Two lamps sit beside the nose of an underwater drone, on its starboard side, under the skirt of a hood. One bracket must carry both, and hold the skirt.

Datum: the middle of a flat pad on the hull's side, between two M4 threads 14 mm above and below it.
- Forward lamp: face centre 17 mm outboard, 83 mm ahead, 1 mm below; M3 thread on its underside.
- Downward lamp: face centre 20 mm outboard, 32 mm aft, 52 mm below; M3 thread outboard.
- Each lamp: head 36 mm across and 16 mm long, then a 28 mm body to 60 mm; thread 32 mm behind the face; 94 g.
- The skirt takes M4 screws from outboard, 12 mm below the datum: 43 mm out and 20 mm ahead; 51 mm out and 24 mm aft.
- Fill the gap round the forward lamp with a face that sheds lines.
- Sun, sea water, set-downs of 3 g. 20 a year.

The loads are small: a lamp in a 3 g set-down weighs 2.8 N. The difficulty is joining two lamp axes at right angles and two skirt seats to one small pad. A printed part does that in one piece; bent sheet would need several.

ASA stands sun and salt water. The flat that meets the hull is also the face it is printed on.

Each lamp body slides into a 34 mm collar bored to 28.4 mm, which leaves 2.8 mm of wall. The collar starts behind the lamp's head and is 30 mm long, so it covers the M3 thread. The lamp's own screw holds it.

A 7 mm plate lies on the pad, with 4.5 mm holes for the two M4 screws, whose heads stand on it. Blocks run from there to the collars and end in the skirt's two seats. Heat-set M4 inserts go in there, because screws soon wear a thread in plastic.

The face round the forward lamp slopes back outboard, 22 mm over 39 mm, so a line slides off it.

CAD program (CadQuery, mm):

```python
"""Starboard lamp carrier. X runs to port, y aft and z up; the middle of the hull's pad lies at (-114, 92, 0)."""

import cadquery as cq

DOWN, FORE, OUT = (0, 0, -1), (0, -1, 0), (1, 0, 0)
CLEAR = {3: 3.4, 4: 4.5}
HEAD = {3: 5.5, 4: 7}  # ISO 4762
INSERT = {4: 6}  # lengths of the heat-set inserts
HULL_TOP = 46
CHEEK_X, CHEEK_PAD = 114, (80, 104)
SKIRT_SCREWS, SKIRT_SCREW_Z = [(157, 72), (165, 116)], -12  # x of the seat, y
LAMP_BODY = 28
LAMP_HEAD_L = 16
LAMP_L = 60
LAMP_SCREW = 32
LAMP_COLLAR = 34
LAMP_AT, DOWN_LAMP_AT = (131, 9, -1), (134, 124, -52)
CARRIER_SCREWS = [(92, -14), (92, 14)]
SURROUND_PLAN = [(CHEEK_X, 26), (155, 49), (155, 55), (CHEEK_X, 55)]  # the black face round a forward lamp, raked back under the hood
SURROUND = [(CHEEK_X, -21), (153, -21), (153, 0), (147, 10), (137, 23), (126, 33), (CHEEK_X, 41)]  # x, z


def rod(at, way, d, length):
    """Round stock from a point, against the way it faces."""
    return cq.Workplane(cq.Plane(origin=at, normal=way)).circle(d / 2).extrude(-length)


def insert_hole(at, way, size):
    return rod(at, way, size + 1, INSERT[size]).union(rod(at, way, CLEAR[size], INSERT[size] + 3))


def screw_well(at, way, size, grip, rise, play=2):
    """Clearance hole under the head at this place, and the room above it."""
    return rod(at, way, CLEAR[size], grip).union(rod(at, way, HEAD[size] + play, -rise))


def block(x0, x1, y0, y1, z0, z1):
    return cq.Workplane("XY", origin=(x0, y0, z0)).box(x1 - x0, y1 - y0, z1 - z0, centered=False)


def make_port_lamp_carrier():
    """Holds the forward and the downward lamp, and takes the screws of the hood's skirt."""
    x0 = CHEEK_X
    ax, ay, az = LAMP_AT
    dx, dy, dz = DOWN_LAMP_AT

    carrier = rod((ax, ay + LAMP_HEAD_L, az), FORE, LAMP_COLLAR, 30)
    carrier = carrier.union(block(x0, x0 + 7, CHEEK_PAD[0], CHEEK_PAD[1] + 8, -22, 22))
    carrier = carrier.union(block(x0, ax, ay + LAMP_HEAD_L + 14, CHEEK_PAD[0], -17, 6))
    carrier = carrier.union(
        cq.Workplane("XY", origin=(dx, dy + 1, -36)).rect(40, 48).extrude(30).edges("|Z").fillet(10)
    )
    x, y = SKIRT_SCREWS[0]
    carrier = carrier.union(block(x0, x, y - 6, y + 8, -21, SKIRT_SCREW_Z + 6))
    x, y = SKIRT_SCREWS[1]
    carrier = carrier.union(block(dx, x, y - 6, y + 6, SKIRT_SCREW_Z - 6, SKIRT_SCREW_Z + 6))

    surround = (
        cq.Workplane("XZ").polyline(SURROUND).close().extrude(-LAMP_L)
        .intersect(cq.Workplane("XY").polyline(SURROUND_PLAN).close().extrude(HULL_TOP, both=True))
    )
    carrier = carrier.union(surround)

    for at, way in ((LAMP_AT, FORE), (DOWN_LAMP_AT, DOWN)):
        carrier = carrier.cut(rod(at, way, LAMP_BODY + 0.4, LAMP_L + 16))
    for x, y in SKIRT_SCREWS:
        carrier = carrier.cut(insert_hole((x, y, SKIRT_SCREW_Z), OUT, 4))

    seat = LAMP_COLLAR / 2 - 0.5
    carrier = carrier.cut(screw_well((ax, ay + LAMP_SCREW, az - seat), DOWN, 3, 5, 15, play=1))
    carrier = carrier.cut(screw_well((dx + seat, dy, dz + LAMP_SCREW), OUT, 3, 5, 15, play=1))
    for y, z in CARRIER_SCREWS:
        carrier = carrier.cut(screw_well((x0 + 7, y, z), OUT, 4, 7, 20))
    return carrier


result = make_port_lamp_carrier().mirror("YZ")
```
